One of the two legs of an outside caliper that measures bars up to 90 mm. Positions are from the pivot centre; "out" is away from the plane where the tips meet.

- One shape must serve as left and right leg.
- The tip meets its twin 99.5 mm from the pivot.
- It rocks 30.4° outward from shut on a spool with a 3.9 mm waist and 7.8 mm flanges, 2.02 mm apart. The spool lies between both legs.
- A post with a 3.9 mm journal, 2.1 mm long, swivels in it, 4.5 mm out and 19.5 mm towards the tip. The post's 6 mm shoulder and a 6.5 mm washer bear on the faces. It pulls inward with up to 14 N, or 340 N with the nut forced on shut tips.
- A spring end, 0.76 mm strip with a 2.3 mm slot, rocks on it 6.9 mm out and 2.4 mm behind the pivot. It presses inward with 79 N shut and 27 N open.
- The head stays inside the spring's bow, 10.8 mm in radius about a point 10.9 mm behind the pivot.
- Oily workshop; 12,000 a year.

A flat leg, alike on both faces, can be turned over to make its twin, so one blanking die is enough. It is C45, 2 mm thick to run between the flanges, hardened, ground on both faces and polished.

The seat is a 4 mm arc. It wraps only 122° of the waist, because the other leg needs the opposite side. Above it the head slopes away at 35°, more than the 30.4° swing, so the heads never meet. The notch for the spring has a 0.5 mm root radius, on which the strip can rock, and an upper flank that still hooks it when the leg is open.

The shank is 7.7 mm wide and carries the whole washer, with at least 1.8 mm of metal beside the 4 mm post hole. A 340 N pull there gives 340 × 0.2 × 80 / 17 = 320 MPa. The shank's inner edge stands back 0.6 mm, so that only the tips touch. Below the shank the leg bows out round the bar and tapers to a ground land 0.6 mm long.

CAD program (OpenSCAD, mm):

```openscad
// Leg.

$fn = 180;

SIZE = 100;
LEG_T = 2;
SHANK_IN = 0.6;
SHANK_OUT = 8.3;
BOW_OUT_R = 28;
BOW_OUT_CENTRE = [-1.3, BOW_OUT_R - SIZE];
BOW_IN_R = 23;
BOW_IN_CENTRE = [-1.5, -74.5];
SLANT_OUT = 32;
SLANT_IN = 35;
KNEE_OUT_R = 30;
KNEE_IN_R = 25;
TIP_ANGLE = 55;
TIP_R = 0.5;
TIP_STOCK = 0.1;  // ground off the tip's rounding, which leaves a square measuring land
HEAD_TOP = 9;
HEAD_SLOPE = 35;
CORNER_R = 0.6;
SEAT_D = 4;
HEAD_CLEAR = 0.2;  // the seat wraps 122 degrees of the spool
NOTCH_Y = 2.5;
NOTCH_UP = 32;
NOTCH_DOWN = -40;
NOTCH_R = 0.5;  // fully open, the upper flank still hooks the spring by 28 degrees
POST_X = 4.5;
POST_Y = -19.5;
POST_HOLE_D = 4;
SPRING_T = 0.76;
SPRING_R = 10.8;
GAP_ANGLE = 55;  // from the middle of the gap to the end of the bow
FLAT_L = 0.8;  // straight between bow and hook, for the forming slides
HOOK_R = 3.1;
HOOK_ANGLE = 35;
LIP_L = 0.5;
POSE = 0.9;

function polar(r, angle) = r * [cos(angle), sin(angle)];

// A point of the +x leg when that leg is opened by angle.
function swung(x, y, angle) = polar(x, angle) + polar(y, angle + 90);

// Where the line through point, at angle to the x axis, reaches x.
function along(point, angle, x) = [x, point.y + (x - point.x) * tan(angle)];

// The middle of the strip at the floor of the +x slot.
function spring_end() =
    let (
        bow_end = polar(SPRING_R + SPRING_T / 2, GAP_ANGLE - 90),
        flat_end = bow_end + polar(FLAT_L, GAP_ANGLE - 180),
        hook_r = HOOK_R + SPRING_T / 2,
        hook_centre = flat_end - polar(hook_r, GAP_ANGLE - 90),
        hook_end = hook_centre + polar(hook_r, GAP_ANGLE - 90 - HOOK_ANGLE)
    )
    hook_end + polar(LIP_L, GAP_ANGLE - 180 - HOOK_ANGLE);

// Points of an arc from angle a to angle b.
function arc(centre, r, a, b) =
    let (n = ceil(abs(b - a) * $fn / 360))
    [for (i = [0:n]) centre + polar(r, a + (b - a) * i / n)];

// Points that round the corner p between its neighbours.
function rounded(before, p, after, r) =
    let (
        u = (before - p) / norm(before - p),
        v = (after - p) / norm(after - p),
        half = acos(u * v) / 2,
        centre = p + (u + v) / norm(u + v) * r / sin(half),
        start = p + u * r / tan(half) - centre,
        a = atan2(start.y, start.x),
        turn = sign(cross(v, u)) * (180 - 2 * half)
    )
    arc(centre, r, a, a + turn);

FLOOR = spring_end();
ROCKER = FLOOR + polar(sqrt(pow(NOTCH_R, 2) - pow(SPRING_T / 2, 2)), GAP_ANGLE - HOOK_ANGLE);
NOTCH = swung(ROCKER.x, NOTCH_Y, -POSE)
    - polar(NOTCH_R / sin((NOTCH_UP - NOTCH_DOWN) / 2), (NOTCH_UP + NOTCH_DOWN) / 2);

bow_out = BOW_OUT_CENTRE + polar(BOW_OUT_R, SLANT_OUT);
bow_in = BOW_IN_CENTRE + polar(BOW_IN_R, SLANT_IN);
knee_out = along(bow_out, 90 + SLANT_OUT, SHANK_OUT);
knee_in = along(bow_in, 90 + SLANT_IN, SHANK_IN);
shoulder = along(NOTCH, NOTCH_DOWN, SHANK_OUT);
horn = along(NOTCH, NOTCH_UP, SHANK_OUT);
throat = along(polar(HEAD_CLEAR, -HEAD_SLOPE), 90 - HEAD_SLOPE, SHANK_IN);
top_in = [SHANK_IN + (HEAD_TOP - throat.y) * tan(HEAD_SLOPE), HEAD_TOP];
top_out = [SHANK_OUT, HEAD_TOP];
nose_x = TIP_R - TIP_STOCK - BOW_OUT_CENTRE.x;
nose_y = -sqrt(pow(BOW_OUT_R - TIP_R, 2) - pow(nose_x, 2));
tip_centre = BOW_OUT_CENTRE + [nose_x, nose_y];
tip = tip_centre + polar(TIP_R, 90 + TIP_ANGLE);

// The slanted flat of the tip runs from the rounding to the inner bow.
tip_dir = polar(1, TIP_ANGLE);
tip_from = tip - BOW_IN_CENTRE;
tip_reach = -tip_from * tip_dir
    - sqrt(pow(tip_from * tip_dir, 2) - tip_from * tip_from + pow(BOW_IN_R, 2));
inner_end = tip_from + tip_reach * tip_dir;  // from the centre of the inner bow
inner_angle = atan2(inner_end.y, inner_end.x);
outer_angle = atan2(nose_y, nose_x);

module outline() {
    polygon(concat(
        arc(BOW_IN_CENTRE, BOW_IN_R, inner_angle, SLANT_IN),
        rounded(bow_in, knee_in, throat, KNEE_IN_R),
        [throat],
        rounded(throat, top_in, top_out, CORNER_R),
        rounded(top_in, top_out, horn, CORNER_R),
        rounded(top_out, horn, NOTCH, CORNER_R),
        rounded(horn, NOTCH, shoulder, NOTCH_R),
        rounded(NOTCH, shoulder, knee_out, CORNER_R),
        rounded(shoulder, knee_out, bow_out, KNEE_OUT_R),
        arc(BOW_OUT_CENTRE, BOW_OUT_R, SLANT_OUT, outer_angle),
        arc(tip_centre, TIP_R, outer_angle, TIP_ANGLE - 270)
    ));
}

module seat() {
    circle(d = SEAT_D);
}

module ground_off() {
    translate([-SIZE, -1.5 * SIZE])
        square([SIZE, 3 * SIZE]);
}

module post_hole() {
    translate([POST_X, POST_Y])
        circle(d = POST_HOLE_D);
}

module leg() {
    linear_extrude(height = LEG_T, center = true)
        difference() {
            outline();
            seat();
            ground_off();
            post_hole();
        }
}

leg();
```
